Each jaw of an air gripper is pushed by a pin standing in its piston, which makes 3,000 pins a year. Heights are from the piston axis: the piston has a 5 mm hole from a flat at 10.2 mm down to -1 mm, its last 0.6 mm only 4.8 mm wide, with 5.5 mm of M3 thread below; the jaw's slot, 5 mm along the stroke, spans 13.1 to 19.7 mm, and another jaw passes at 20.3 mm. The pin goes in and out from above, through a 5.6 mm wide slot in the body, and carries up to 510 N sideways if a jaw is blocked, reversing at up to 120 cycles a minute.

A press fit would be hard to undo through a narrow slot, so the pin slips into the piston and its M3 tip, set in medium threadlocker, holds it down. Without the threadlocker the reversing load could unscrew the pin, which meets the passing jaw once it has risen 0.8 mm. The shank is 4.99 mm, a close fit in both hole and jaw, and takes all the side load. A 2.5 mm key socket in the top makes it removable.

The worst section is where the pin leaves the piston. The load acts 6.3 mm above it: 510 × 6.3 / 12.2 = 263 MPa. Case-hardened 16MnCr5 combines a tough core for this bending with a hard skin for the sliding contact in the jaw. The shank is ground after hardening, while the threaded tip stays soft so that it does not turn brittle.

A 4.7 mm heel, 0.8 mm long, guides the pin into the hole and clears its narrower bottom. The top ends at 19.5 mm, below the passing jaw.

The model, in CadQuery:

```python
"""Drive pin. Threaded tip toward -z, key socket toward +z; z = 0 is the shoulder above the tip, 1 mm below the piston axis."""

import math
import cadquery as cq

LEAD_ANGLE = 30
EDGE = 0.3
DRIVE_PIN_D = 5
DRIVE_PIN_PLAY = 0.01
DRIVE_PIN_L = 20.5
HEEL_D, HEEL_L, PIN_CHAMFER = 4.7, 0.8, 0.5
TIP_D = 3
TIP_L = 4.8
TIP_UNDERCUT_D = 2.3
TIP_UNDERCUT_W = 1
PIN_HEX_AF, PIN_HEX_DEPTH, PIN_HEX_DRILL, PIN_HEX_DRILL_DEPTH = 2.55, 2, 2.6, 2.6  # for a 2.5 mm key


def tan(degrees):
    return math.tan(math.radians(degrees))


def drilled(d, depth, point=140):
    """A blind hole with its drill point and the chamfer at its mouth, from z = 0 downward."""
    return (
        cq.Workplane("XZ")
        .polyline([
            (0, 0),
            (0, -depth - d / 2 / tan(point / 2)),
            (d / 2, -depth),
            (d / 2, -EDGE),
            (d / 2 + EDGE, 0),
        ])
        .close()
        .revolve(360, (0, 0), (0, 1))
    )


key_hole, shank = drilled(PIN_HEX_DRILL, PIN_HEX_DRILL_DEPTH), DRIVE_PIN_D - DRIVE_PIN_PLAY
profile = [
    (0, -TIP_L),
    (TIP_D / 2 - PIN_CHAMFER, -TIP_L),
    (TIP_D / 2, -TIP_L + PIN_CHAMFER),
    (TIP_D / 2, -TIP_UNDERCUT_W),
    (TIP_UNDERCUT_D / 2, -TIP_UNDERCUT_W),
    (TIP_UNDERCUT_D / 2, 0),
    (HEEL_D / 2, 0),
    (HEEL_D / 2, HEEL_L),
    (shank / 2, HEEL_L + (shank - HEEL_D) / 2 / tan(LEAD_ANGLE)),
    (shank / 2, DRIVE_PIN_L - PIN_CHAMFER),
    (shank / 2 - PIN_CHAMFER, DRIVE_PIN_L),
    (0, DRIVE_PIN_L),
]
pin = (
    cq.Workplane("XZ")
    .polyline(profile)
    .close()
    .revolve(360, (0, 0), (0, 1))
    .cut(key_hole.translate((0, 0, DRIVE_PIN_L)))
)
key_socket = (
    cq.Workplane("XY", origin=(0, 0, DRIVE_PIN_L))
    .polygon(6, PIN_HEX_AF / math.cos(math.pi / 6))
    .extrude(-PIN_HEX_DEPTH)
)

result = pin.cut(key_socket)
```
